Oil is filled and drained through the rear end cover of a conveyor's drum motor, which also carries that end of the turning drum on a fixed 40 mm shaft. Measured inward from the drum's rear face, a 40 × 80 × 18 mm ball bearing sits at 5 to 23 mm and brings 5,750 N that runs round the cover once a turn, and the steel shell starts at 6 mm, 214.5 mm outside, with a mouth of 210 mm that narrows to a 206 mm bore 50 mm deep. Two 40 × 62 × 7 mm shaft seals, a 195 × 4 mm O-ring and two M12 × 1.5 plugs, 12 mm long with 17 mm collars 3 mm thick on 1.5 mm rings, close it against jets of water; the conveyor's bracket is 21.5 mm away, and a workshop must be able to pull off any of the 3,000 made each year.

This cover has to seal for years and still come off. I sand-cast it in iron, which forms the hub and plug bosses in one piece, then machine it and grind the fits.

The spigot is 206.1 mm, pressed 0.1 mm tight. Because the load circles, a shallow groove 16 mm wide adds retaining compound on the dry side of the O-ring. Behind the O-ring groove the hollow spigot still has over 6 mm of wall.

The two oil ports lie opposite each other on a 156 mm circle, so one can be turned to the top while the other is at the bottom. Each plug sits in a recess 4.5 mm deep, which takes ring and collar and leaves nothing standing out. The recess would leave only 5 mm of the wall for thread, so a boss inside lengthens it to 14 mm.

For pulling, the rim has two flats 207 mm apart, in line with the ports. They bare the shell's end, where a puller's bridge can stand and draw on studs in the port threads. With an ordinary retaining compound, though, the cover won't come off cold: at 10 N/mm² the groove's 10,350 mm² hold about 100 kN, while the bared steel, some 210 mm² in all, yields at about 50 kN. So I use a low-strength one of 3 N/mm² at most, which lets go at about 31 kN, plus some 4 kN for the press fit.

CAD program (build123d, mm):

```python
"""Rear housing: the drum's rear end cover, with the filler and drain ports and two flats for a puller. z = 0 is the drum's rear face, and Z points inward"""

import math
from build123d import *

SEAT_FIT = 0.02
END_D = 214.5
RIM = 6  # the flange, which stays outside the shell
SEAT_D = 206
RIM_R, RIM_BAND, FACE_SINK = 3, 8, 0.5  # the face lies a little behind a turned band
HUB_D, HUB_H, HUB_LAND_D, HUB_SLOPE, HUB_R = 100, 15.5, 58, 14, 6
HOUSING_WALL, HOUSING_DRAFT = 10, 3
SPIGOT_D, SPIGOT_END = SEAT_D + 0.1, 50  # ground, and pressed into the shell's ground seat
BOND_D, BOND_FROM_S, BOND_TO_S = SPIGOT_D - 0.2, 17, 33  # a shallow groove for low-strength retaining compound, 3 N/mm2 at most, so that the belt can't work the housing out of the shell, but a puller can draw it
O_GROOVE_D = 200
O_GROOVE_W = 5.4
O_RING_S = 41
SHAFT_HOLE = 41
SEAL_OD = 62
SEAL_S = -10
MAIN_BEARING = (40, 80, 18)  # ISO 15: 6208
MAIN_BEARING_S, BEARING_BOSS_D = 5, 96
MAIN_SHOULDER_S = MAIN_BEARING_S + MAIN_BEARING[2]
REAR_SPIGOT_BORE = 188
PLUG_D = 12
PLUG_CIRCLE, PLUG_ANGLE, PLUG_RECESS_D, PLUG_RECESS, PLUG_BOSS_D, PLUG_BOSS_H = 156, 135, 20, 5, 32, 19
PULLER_FLATS = SEAT_D + 1  # across the rear rim: a puller's bridge stands there on the shell's end, and draws by studs in the oil ports
HOUSING_CHAMFER = 1  # on those flats and the plugs' recesses, for the hand and the powder coat
UP = (Align.CENTER, Align.CENTER, Align.MIN)


def tan(degrees):
    return math.tan(math.radians(degrees))


def outline(*corners, plane=Plane.XZ):
    """A closed outline, as a rule the half section (radius, z) of a round piece. A third number rounds that corner."""
    with BuildSketch(plane) as shape:
        Polygon(*[corner[:2] for corner in corners], align=None)
        for u, v, radius in (corner for corner in corners if len(corner) == 3):
            fillet(shape.vertices().sort_by_distance((u, v))[0], radius)
    return shape.sketch


def bore(diameter, start, end, at=(0, 0)):
    """Takes a round hole along Z out of the piece that is being built."""
    with Locations((*at, min(start, end))):
        Cylinder(diameter / 2, abs(end - start), align=UP, mode=Mode.SUBTRACT)


def housing_face():
    """The cast face of an end housing, from the land round the shaft to the turned band."""
    hub, band = HUB_D / 2, END_D / 2 - RIM_BAND
    hub_edge = HUB_H - (HUB_D - HUB_LAND_D) / 2 * tan(HUB_SLOPE)
    return [(HUB_LAND_D / 2, -HUB_H, 40), (hub - hub_edge * tan(HOUSING_DRAFT), -hub_edge, HUB_R), (hub, FACE_SINK, 4), (band - 2, FACE_SINK), (band, 0)]


def housing_outside():
    """The half section without its hollow: from the bearing boss through bores, hub, face and rim to the spigot's end."""
    seat, boss, spigot, groove = (MAIN_BEARING[1] - SEAT_FIT) / 2, BEARING_BOSS_D / 2, SPIGOT_D / 2, O_GROOVE_W / 2
    return [
        (boss + (MAIN_SHOULDER_S - HOUSING_WALL) * tan(HOUSING_DRAFT), HOUSING_WALL, 5), (boss, MAIN_SHOULDER_S),
        (seat + 0.5, MAIN_SHOULDER_S), (seat, MAIN_SHOULDER_S - 1), (seat, MAIN_BEARING_S),
        (SEAL_OD / 2 + 0.4, MAIN_BEARING_S), (SEAL_OD / 2, MAIN_BEARING_S - 1), (SEAL_OD / 2, SEAL_S),
        (SHAFT_HOLE / 2, SEAL_S), (SHAFT_HOLE / 2, 0.5 - HUB_H), (SHAFT_HOLE / 2 + 0.5, -HUB_H),
        *housing_face(), (END_D / 2, 0, RIM_R), (END_D / 2, RIM), (spigot, RIM),
        (spigot, BOND_FROM_S), (BOND_D / 2, BOND_FROM_S), (BOND_D / 2, BOND_TO_S), (spigot, BOND_TO_S),
        (spigot, O_RING_S - groove), (O_GROOVE_D / 2, O_RING_S - groove), (O_GROOVE_D / 2, O_RING_S + groove), (spigot, O_RING_S + groove),
        (spigot, SPIGOT_END - 3), (spigot - 3 * tan(15), SPIGOT_END),
    ]


def plug_bosses():
    r, floor = PLUG_BOSS_D / 2, HOUSING_WALL
    with BuildPart() as boss:
        revolve(outline((0, floor - 1), (r + 5, floor - 1), (r + 5, floor), (r + 1, floor, 3), (r, PLUG_BOSS_H, 2), (0, PLUG_BOSS_H)), Axis.Z)
    return [port * boss.part for port in PolarLocations(PLUG_CIRCLE / 2, 2, PLUG_ANGLE)]


inside, recess, flat, rim = REAR_SPIGOT_BORE / 2, PLUG_RECESS_D / 2, PULLER_FLATS / 2, END_D / 2 + 1
with BuildPart() as housing:
    revolve(outline(*housing_outside(), (inside, SPIGOT_END), (inside - (SPIGOT_END - HOUSING_WALL) * tan(HOUSING_DRAFT), HOUSING_WALL, 5)), Axis.Z)
    add(plug_bosses())
    with PolarLocations(PLUG_CIRCLE / 2, 2, PLUG_ANGLE):
        bore(PLUG_D, 0, PLUG_BOSS_H)
        bore(PLUG_RECESS_D, 0, PLUG_RECESS)
        with Locations((0, 0, FACE_SINK)):
            Cone(recess + HOUSING_CHAMFER, recess, HOUSING_CHAMFER, align=UP, mode=Mode.SUBTRACT)
    for angle in (PLUG_ANGLE, PLUG_ANGLE + 180):
        beyond = outline((flat - HOUSING_CHAMFER, 0), (rim, 0), (rim, RIM), (flat, RIM), (flat, HOUSING_CHAMFER), plane=Plane.XZ.rotated((0, 0, angle)))
        extrude(beyond, rim, both=True, mode=Mode.SUBTRACT)

result = housing.part
```
